- Joins a walking robot's ankle to the hip servo above it.
- Datum: ankle axis, on the front face of the ankle's horn; y to the rear, z up.
- Horn: arm 7 mm wide, pointing up, with pilot holes for 1.2 mm screws at z = 9, 12.5 and 16. Its centre screw, head 4 mm, goes in from the front.
- Hip servo: stands upright with its base at z = 24, y = 1.5 to 25.5, and is 12.5 mm wide. The underside of its rear tab is at z = 40.5, with a hole for an M2 screw at y = 28. Its base is also glued down, with epoxy on roughened faces. A 2 mm lead leaves its rear end 3 mm above the base.
- The ankle servo rolls up to 35° underneath and sweeps up to z = 16. The foot rolls with it, and reaches forward under the link; when level, its top is at z = -6.25.
- Loads: 0.15 N m about the ankle; 0.15 N m about the hip servo's upright shaft; 11 N down at y = 19.25.
- Twenty a year.

The 11 N acts 20 mm behind the middle of the upright, so a stiff corner is needed: 220 N mm. A strip of aluminium 5052-H32, 13 × 1.5 mm, sees 50 MPa at the screw holes, about a quarter of yield. A stalled hip also twists the upright with 150 N mm, 19 MPa in shear at the holes; both at once make 60 MPa, under a third of yield. The strip is laser cut, bent on a press brake, and drilled and tapped in a jig, with no die made for it.

Three bends, 1.5 mm inside radius, give an upright, a seat for the servo, a riser and a ledge. The seat's underside is at z = 22.5, 6.5 mm above the rolling ankle servo. The riser stands 8.5 mm behind the case, which leaves room for the lead to turn. The ledge comes forward under the rear tab, to 0.2 mm from the case, and is tapped M2 there.

At the ankle, a round notch of 7.4 mm, open below, clears the centre screw and its driver. The link can therefore stay screwed to the horn while the horn is put on or taken off. The link ends 2 mm below the axis, with 2 mm corners, and so clears the foot by 1.7 mm at 35°.

The part in build123d (millimetres):

```python
"""Leg link. The origin is on the ankle axis, on the face that lies against the horn."""

from build123d import *

SERVO_L = 24
SERVO_W = 12.5
SERVO_NEAR = SERVO_W / 2
SERVO_FAR = SERVO_L - SERVO_NEAR
SERVO_MID = SERVO_L / 2 - SERVO_NEAR
TAB_Z = 16.5
TAB_PITCH = 29
HORN_HOLES = (9, 12.5, 16)
M2 = 2
TINY_CLEAR = 1.3
LINK_W, LINK_T, LINK_R = 13, 1.5, 1.5
LINK_UP, LINK_DOWN, LINK_NOTCH, LINK_CORNER, LINK_TIP = 24, 2, 7.4, 2, 0.5
LINK_Y = -SERVO_FAR - LINK_R
LINK_WEB = 37  # runs on behind the hip servo's lead, and rises there to carry the servo's rear tab
LINK_LEDGE = LINK_WEB - LINK_T - LINK_R - SERVO_L - 0.2  # ends at the case
TAB_SCREW_Y = TAB_PITCH / 2 - SERVO_MID

with BuildPart() as link:
    with BuildSketch(Plane.YZ) as section:
        back, ledge = LINK_WEB - LINK_T, LINK_UP + TAB_Z
        outside = [(-LINK_T, LINK_UP), (back, LINK_UP - LINK_T), (back, ledge)]
        inside = [(0, LINK_UP - LINK_T), (back - LINK_T, LINK_UP), (back - LINK_T, ledge - LINK_T)]
        Polygon((0, -LINK_DOWN), inside[0], *outside[1:], (back - LINK_LEDGE, ledge), (back - LINK_LEDGE, ledge - LINK_T),
                inside[2], inside[1], outside[0], (-LINK_T, -LINK_DOWN), align=None)
        for corners, radius in ((outside, LINK_R + LINK_T), (inside, LINK_R)):
            fillet([section.vertices().sort_by_distance(corner)[0] for corner in corners], radius)
    extrude(amount=LINK_W / 2, both=True)
    fillet(link.edges().filter_by(Axis.Y).group_by(Axis.Z)[0], LINK_CORNER)
    fillet(link.edges().filter_by(Axis.Z).group_by(Axis.Z)[-1], LINK_CORNER)
    with Locations((0, TAB_SCREW_Y - LINK_Y, ledge)):
        Hole(M2 / 2, LINK_T)  # tapped
    with BuildSketch(Plane.XZ):
        Circle(LINK_NOTCH / 2)
        with Locations(*[(0, r) for r in HORN_HOLES]):
            Circle(TINY_CLEAR / 2)
    extrude(amount=LINK_T, mode=Mode.SUBTRACT)
    fillet(link.edges().filter_by(Axis.Y).group_by(Axis.Z)[0].filter_by_position(Axis.X, -LINK_NOTCH / 2, LINK_NOTCH / 2), LINK_TIP)

result = link.part
```
